On top of a robot's forearm sits a small nylon cover that carries a cable socket. Water that runs down the arm must not get under it, so please design the seal.

Measure x forward from the middle of the cover's rear edge, y across.

- The cover's underside is flat, 83 mm long and 106 mm wide. Its front corners are square. Each rear corner is cut by an ellipse centred at x = 25, y = ±38, with semi-axes of 33 mm along and 15 mm across.
- The forearm has a milled flat of the same length and width. Its opening runs from x = 7 to 73 and is 64 mm wide, with 14 mm corners.
- The socket's nut, 21 mm over its corners, hangs into the opening at x = 19, y = 0.
- M3 screws stand at x = 30 and 75, y = ±44. Each has a 2.8 mm pin of the cover 3.6 mm before and behind it, which sets a gap of 1 mm. The screws' threads open into the forearm, so they go in with locking and sealing compound.

100 a year.

Water stands on an upward face, so I want an unbroken band all round and no thin places at the rear, where the opening comes closest to the edge. The gasket therefore fills the whole contact area. Outside it follows the cover, with its elliptical rear corners, and inside it follows the opening, 66 × 64 mm with 14 mm corners. That leaves 7 mm at the rear, 10 mm in front and 21 mm at the sides. The nut drops through the hole with more than 1 mm to spare at its closest point.

The material is closed-cell foam, 1.5 mm thick. The pins stop the cover at 1 mm, so the foam is squeezed by a third, and the nylon isn't bent. That holds only if the screws are tightened gently: the two pins at a screw have 12.3 mm² together, and an M3 at its usual 1.2 N m pulls with about 2 kN, which is 160 MPa and crushes nylon. Set the screwdriver to 0.2 N m, for about 330 N and 27 MPa.

At each screw a slot of 10.6 × 3.4 mm takes the screw and both pins. The front pair leaves 2.7 mm of foam ahead of it. Water that creeps down past a screw stops in its slot, which has foam all round and the compound in the thread below. Sheet foam is cut by laser, with no tool to make.

The part in build123d (millimetres):

```python
"""Top gasket. Here the cover's rear edge is at x = 122, and the gasket's underside at z = 0."""

import math
from functools import cache
from types import SimpleNamespace as Sizes
from build123d import *

GASKET_T = 1
FOAM_T = 1.5
STOP_PITCH = 7.2
CLEAR = {2: 2.4, 3: 3.4, 4: 4.5, 5: 5.5, 6: 6.6, 8: 9, 10: 11}
FOREARM_HIGH = 53
TOP_COVER = Sizes(back=122, end=205, half=53, foot=FOREARM_HIGH + GASKET_T, eaves=70, crown=75, heel=58, slope=27, blend=15)
TOP_COVER_SCREWS = [(x, y) for x in (152, 197) for y in (-44, 44)]
HATCH_X = 162
HATCH_L = 66
HATCH_W = 64


def across(x, way=1, z=0):
    """A plane that looks along x, with its own y upward."""
    return Plane((x, 0, z), (0, way, 0), (way, 0, 0))


def outline(points):
    """A sketch through (x, y) or (x, y, corner radius)."""
    spots, runs, edges = [Vector(p[0], p[1]) for p in points], [], []
    for k, p in enumerate(points):
        here = spots[k]
        if len(p) < 3 or not p[2]:
            runs.append((here, here))
            continue
        a, b = (spots[k - 1] - here).normalized(), (spots[(k + 1) % len(spots)] - here).normalized()
        half = math.acos(a.dot(b)) / 2
        runs.append((here + a * (p[2] / math.tan(half)), here + (a + b).normalized() * (p[2] / math.sin(half) - p[2]), here + b * (p[2] / math.tan(half))))
    for run, after in zip(runs, runs[1:] + runs[:1]):
        if len(run) == 3:
            edges.append(Edge.make_three_point_arc(*run))
        if (after[0] - run[-1]).length > 1e-6:
            edges.append(Edge.make_line(run[-1], after[0]))
    face = Face(Wire(edges))
    return face if face.normal_at().Z > 0 else outline(points[::-1])


def oblong(w, h, r=0, at=(0, 0)):
    return outline([(at[0] + i * w / 2, at[1] + j * h / 2, r) for i, j in ((-1, -1), (1, -1), (1, 1), (-1, 1))])


def span(x0, x1, y0, y1, r=0):
    return oblong(x1 - x0, y1 - y0, r, ((x0 + x1) / 2, (y0 + y1) / 2))


CUT = Mode.SUBTRACT


def prism(sketch, z0, z1, plane=Plane.XY, mode=Mode.ADD):
    extrude(plane.offset(z0) * sketch, z1 - z0, dir=plane.z_dir, mode=mode)


def stop_slots(screws):
    for spot in screws:
        prism(oblong(STOP_PITCH + CLEAR[3], CLEAR[3], CLEAR[3] / 2, spot), 0, FOAM_T, mode=CUT)


@cache
def top_cover_skin():
    """An even vault, which a blend leads into the flat slope at its back."""
    c = TOP_COVER
    slope = Plane(Pos(c.back, 0, c.heel) * Rot(0, -c.slope, 0))
    with BuildPart() as skin:
        prism(outline([(c.half, 20), (c.half, c.eaves, 16), (0, c.crown, 220), (-c.half, c.eaves, 16), (-c.half, 20)]), 0, c.end, across(0))
        split(bisect_by=slope, keep=Keep.BOTTOM)
        fillet(skin.faces().filter_by(slope).edges().sort_by(Axis.Z)[1:], c.blend)
        prism(span(c.back, c.end + 1, -c.half - 1, c.half + 1), c.foot, c.crown, mode=Mode.INTERSECT)
    return skin.part


rim = top_cover_skin().faces().sort_by(Axis.Z)[0].outer_wire()
with BuildPart() as gasket:
    prism(Face(rim.translate((0, 0, -TOP_COVER.foot))), 0, FOAM_T)
    prism(oblong(HATCH_L, HATCH_W, 14, (HATCH_X, 0)), 0, FOAM_T, mode=CUT)
    stop_slots(TOP_COVER_SCREWS)

result = gasket.part
```
